Design the bracket that holds the screw-guiding head of an automatic screwdriver on the bit's axis. Measure from that axis, and up from the bracket's lower face.

- It is fixed to a block whose front face is 33 behind the axis, 54 wide and 16 high, by two M5 screws 9.5 each side of centre, 8 up, which reach 12.5 past that face. Two 3 mm dowels at 15 each side, 8 up, locate it and stay in the bracket; half their 10 mm length stands out.
- The head hangs below on a threaded sleeve put in from above: 24 flange, then a 15.97 shoulder 18 long, of which at most 3 may enter the head.
- A 3 mm dowel, 10 long, 12.5 in front of the axis, keeps the head from turning; half of it belongs in the bracket.
- Worst load: 165 N down the axis when a screw jams.
- Yearly need: 600.

The sleeve's shoulder sets the thickness. With 18 mm of shoulder and 3 at most in the head, the bracket must be over 15 mm thick or the flange cannot clamp. At 16, the same as the block behind, 2 mm enters the head and centres it.

Bending is small: 165 N x 24 mm on the 30 x 16 section is 3 MPa. 6061-T6 milled from plate is enough, black anodised against oil and handling.

The arm is 30 mm wide round the 16 mm bore, leaving 7 mm of wall each side. Dowels 15 mm off centre would break out of that width, so the sides flare to 50 mm at the joint. M5 threads are 14 deep for 12.5 mm of screw. Dowel holes are press fits, 5 deep. The front corners have a 4 mm radius.

The part in OpenSCAD (millimetres):

```openscad
// Nose bracket.

$fn = 96;

EDGE = 0.6;
LEAD = 0.3;
END_X = 33;
END_T = 16;
TIE_Y = 9.5;
NOSE_DOWEL_Y = 15;
DOWEL_D = 3;
DOWEL_L = 10;
NOSE_FRONT = -18;
NOSE_W = 30;
NOSE_R = 4;
NOSE_FLARE = [[24, 15], [28, 19], [28, 22], [31, 25]];  // where the bracket widens to the end block
FLARE_R = 3.5;
HEAD_DOWEL_X = -12.5;
BORE_D = 16;
TIE_D = 5;
TIE_PITCH = 0.8;
POINT = 140;  // the drill's angle in a blind hole
eps = 0.01;

function arc(centre, r, from, to) =
    let (steps = ceil($fn * abs(to - from) / 360))
    [for (i = [0:steps])
        let (a = from + (to - from) * i / steps)
        centre + r * [cos(a), sin(a)]];

// One side of the outline from nose to end block, moved inwards by inset.
// The flare turns by 45 degrees at each corner.
function side(inset) =
    let (k = tan(22.5), f = NOSE_FLARE)
    concat(
        arc([NOSE_FRONT + NOSE_R, NOSE_W / 2 - NOSE_R], NOSE_R - inset, 180, 90),
        arc(f[0] + FLARE_R * [-k, 1], FLARE_R + inset, -90, -45),
        arc(f[1] + FLARE_R * [-1, k], FLARE_R + inset, -45, 0),
        [
            f[2] + inset * [1, -k],
            f[3] + inset * [k, -1],
            [END_X - inset, f[3][1] - inset]
        ]
    );

function outline(inset) =
    let (s = side(inset), n = len(s))
    concat(s, [for (i = [n - 1:-1:0]) [s[i][0], -s[i][1]]]);

// The plate with chamfered outlines on its two end faces.
module plate() {
    layers = [[0, EDGE], [EDGE, 0], [END_T - EDGE, 0], [END_T, EDGE]];  // height, inset
    n = len(outline(0));
    top = len(layers) - 1;
    polyhedron(
        points = [for (l = layers) for (p = outline(l[1])) [p[0], p[1], l[0]]],
        faces = concat(
            [[for (i = [n - 1:-1:0]) i]],
            [for (l = [0:top - 1]) for (i = [0:n - 1])
                [l * n + i, l * n + (i + 1) % n, (l + 1) * n + (i + 1) % n]],
            [for (l = [0:top - 1]) for (i = [0:n - 1])
                [l * n + i, (l + 1) * n + (i + 1) % n, (l + 1) * n + i]],
            [[for (i = [0:n - 1]) top * n + i]]
        ),
        convexity = 4
    );
}

// Stepped blind hole along +z with a drill point.
module drill(d, depth, core_d, core_depth) {
    rotate_extrude()
        polygon([
            [0, -eps],
            [d / 2, -eps],
            [d / 2, depth],
            [core_d / 2, depth],
            [core_d / 2, core_depth],
            [0, core_depth + core_d / 2 / tan(POINT / 2)]
        ]);
}

module lead_in(d) {
    translate([0, 0, -eps])
        cylinder(r1 = d / 2 + LEAD + eps, r2 = d / 2 - LEAD, h = 2 * LEAD + eps);
}

// Blind threads, drilled two pitches deeper.
module tap(d, pitch, depth) {
    drill(d, depth, d - pitch, depth + 2 * pitch);
}

// Blind dowel holes with a lead-in.
module ream(d, depth) {
    drill(d, depth, d - 0.2, depth + 0.6);
    lead_in(d);
}

difference() {
    plate();

    translate([0, 0, -eps])
        cylinder(d = BORE_D, h = END_T + 2 * eps);
    translate([0, 0, END_T])
        rotate([180, 0, 0])
            lead_in(BORE_D);

    for (s = [-1, 1]) {
        translate([END_X, s * TIE_Y, END_T / 2])
            rotate([0, -90, 0])
                tap(TIE_D, TIE_PITCH, 14);
        translate([END_X, s * NOSE_DOWEL_Y, END_T / 2])
            rotate([0, -90, 0])
                ream(DOWEL_D, DOWEL_L / 2);
    }

    translate([HEAD_DOWEL_X, 0, 0])
        ream(DOWEL_D, DOWEL_L / 2);
}
```
